The round base of an outdoor robot arm needs a cover over half its rim, from 15° to 195°, that keeps sand and showers off the electronics and comes away sideways for service. Heights count from the underside of the floor plate, which is 255.6 mm across and 5 mm thick, with M2.5 threads in its rim at 23° and 187°, 2.5 mm up. Above turns a lip 260 mm across, its underside at 38 mm; inside it a felt strip, 257 mm across when free, wipes the cover from 35 mm up. A socket points outward at 105°, 18.5 mm up; its 16 mm shell carries a nut, 20.8 mm over the corners, that ends 128 mm from the base's axis. Another cover closes the rest of the rim. We build 20 a year.

The cover carries no load but must bend to a true half ring, so I take 2 mm 5052-H32 sheet, cut flat by laser with all its openings and then rolled. No forming tool is needed for 20 a year.

The bore of 256 mm leaves 0.2 mm round the floor plate and squeezes the felt by 0.5 mm. The outside comes to 260 mm, level with the lip. A height of 37.4 mm leaves 0.6 mm under the lip, so nothing rubs but the felt.

Each end stops 0.1° short, which keeps the two covers from jamming. The screws sit in 2.9 mm slots that open at the lower edge. The 22 mm hole passes the socket's nut with 0.6 mm to spare at its corners. It lies in the middle of the half ring, so the cover draws off straight along the socket. By itself the hole would let in sand and showers, through a gap round the nut that is up to 2 mm wide at its flats. So a ring of soft closed-cell foam, 2 mm thick, 17 mm inside and 26 mm outside, is stuck to the cover's inside round the hole before the cover is fitted. Its bore is 1 mm smaller than the nut is across its flats, so it closes on the nut all round, and its lower edge stays 0.5 mm above the floor plate.

CAD program (CadQuery, mm):

```python
"""Rear skirt."""

from math import cos, radians, sin
import cadquery as cq

CLEAR = {2.5: 2.9, 3: 3.4, 4: 4.5, 5: 5.5, 6: 6.6}
BASE_D, BASE_H = 260, 40
SKIRT_T = 2
FLOOR_T = 5
LIP_T, LIP_GAP = 2, 0.6  # the turntable's lip reaches over the skirt, and sheds rain and sand
SKIRT_BORE, SKIRT_H = BASE_D - 2 * SKIRT_T, BASE_H - LIP_T - LIP_GAP
SKIRT_SEAMS = (195, 15)
SEAM_GAP = 0.2
SKIRT_SCREW = 8
SOCKET_ANGLE = 105
SOCKET_Z = 18.5
SOCKET_ROOM = 22  # a foam ring, 17 x 26 x 2, stuck inside round this hole, closes on the socket's nut


def polar(radius, angle):
    return radius * cos(radians(angle)), radius * sin(radians(angle))


UP = (0, 0, 1)


def outward(radius, angle, z):
    return cq.Plane(origin=(*polar(radius, angle), z), xDir=UP, normal=(*polar(1, angle), 0))


def skirt_half(seam):
    """With its two screws out it comes away sideways, and lays the electronics open."""
    half = (
        cq.Workplane("XZ")
        .moveTo(SKIRT_BORE / 2, 0)
        .rect(SKIRT_T, SKIRT_H, centered=False)
        .revolve(180 - SEAM_GAP, (0, 0, 0), (0, 1, 0))
        .rotate((0, 0, 0), (0, 0, 1), seam + SEAM_GAP / 2)
    )
    for angle in (SKIRT_SCREW, 180 - SKIRT_SCREW):
        half = half.cut(
            cq.Workplane(outward(BASE_D / 2, seam + angle, 0))
            .slot2D(FLOOR_T + CLEAR[2.5], CLEAR[2.5])
            .extrude(-3 * SKIRT_T)
        )
    return half


skirt = skirt_half(SKIRT_SEAMS[1]).cut(
    cq.Workplane(outward(BASE_D / 2, SOCKET_ANGLE, SOCKET_Z))
    .circle(SOCKET_ROOM / 2)
    .extrude(-3 * SKIRT_T)
)

result = skirt
```
